- An upright that closes the inner end of a storage module at the middle of a bed. Two modules meet there, so two of these stand back to back and must be held together.
- Datum: the middle of the upright.
- It stands between a bottom and a top, 234 mm apart and both 900 mm deep, front to back.
- Strips on the top, 18 mm thick and centred 421 mm either side of the middle, bring down the weight of someone sitting on the edge: 1100 N on one strip, 1.5 times that in reserve.
- Both vertical edges can be seen, one behind a flap and one in an open shelf. Boxes slide along the faces, and no screw point may come through.
- 10,000 a year; assembled at home with a screwdriver.

Since the weight arrives 421 mm from the middle, the upright has to run the full depth and stand right under both strips. It is 18 mm faced particleboard, 898 x 234 mm, with a band on each vertical edge.

Upper and lower edges are drilled alike. Four 8 mm dowels in each locate the board, the outer ones at ±416, close to the load. Four screw pilots, 32 mm deep, lie between them at ±112 and ±368.

To join the pair, each board has two countersunk holes on one half and two pilot holes at the mirrored places on the other. Stood back to back, each one's screws meet the other's pilots, so a single part does for both. A 30 mm screw passes 18 mm and bites 12 mm, which keeps its point 6 mm short of the next room.

The part in CadQuery (millimetres):

```python
"""Module side. Two stand back to back; each one's screws meet the other's pilot holes.

Drawn lying flat, its height along Y. The origin is the middle of the countersunk face, not of the thickness.
"""

import cadquery as cq

BOARD, BAND = 18, 1  # a board is cut smaller by the band on each edge that shows
MODULE_W = 900
CORE_W = MODULE_W - 2 * BAND
FLOOR_Z, TOP_Z = 23, 275  # upper faces of bottom and top
ROOM_H = TOP_Z - BOARD - FLOOR_Z
DOWEL_D = 8
EDGE_DEPTH = 20
SCREW_D, CLEAR_D, PILOT_D = 4, 4.5, 2.8  # countersunk chipboard screws
PILOT_IN_EDGE = 32
UPRIGHT_DOWEL_AT, UPRIGHT_SCREW_AT = (64, 416), (112, 368)
LINK_X, LINK_Y = 320, 64


def both(*sizes):
    return sorted(side * size for size in sizes for side in (-1, 1))


def spots(xs, ys):
    return [(x, y) for x in xs for y in ys]


LINK_SCREWS = spots([LINK_X], both(LINK_Y))

side = cq.Workplane("XY", origin=(0, 0, -BOARD)).box(
    CORE_W, ROOM_H, BOARD, centered=(True, True, False)
)

for edge in ("<Y", ">Y"):
    side = (
        side.faces(edge)
        .workplane(centerOption="CenterOfBoundBox")
        .pushPoints(spots(both(*UPRIGHT_DOWEL_AT), [0]))
        .hole(DOWEL_D, EDGE_DEPTH)
        .pushPoints(spots(both(*UPRIGHT_SCREW_AT), [0]))
        .hole(PILOT_D, PILOT_IN_EDGE)
    )

side = (
    side.faces(">Z")
    .workplane(origin=(0, 0, 0))
    .pushPoints(LINK_SCREWS)
    .cskHole(CLEAR_D, 2 * SCREW_D, 90)
    .pushPoints(spots([-LINK_X], both(LINK_Y)))
    .hole(PILOT_D)
)

result = side
```
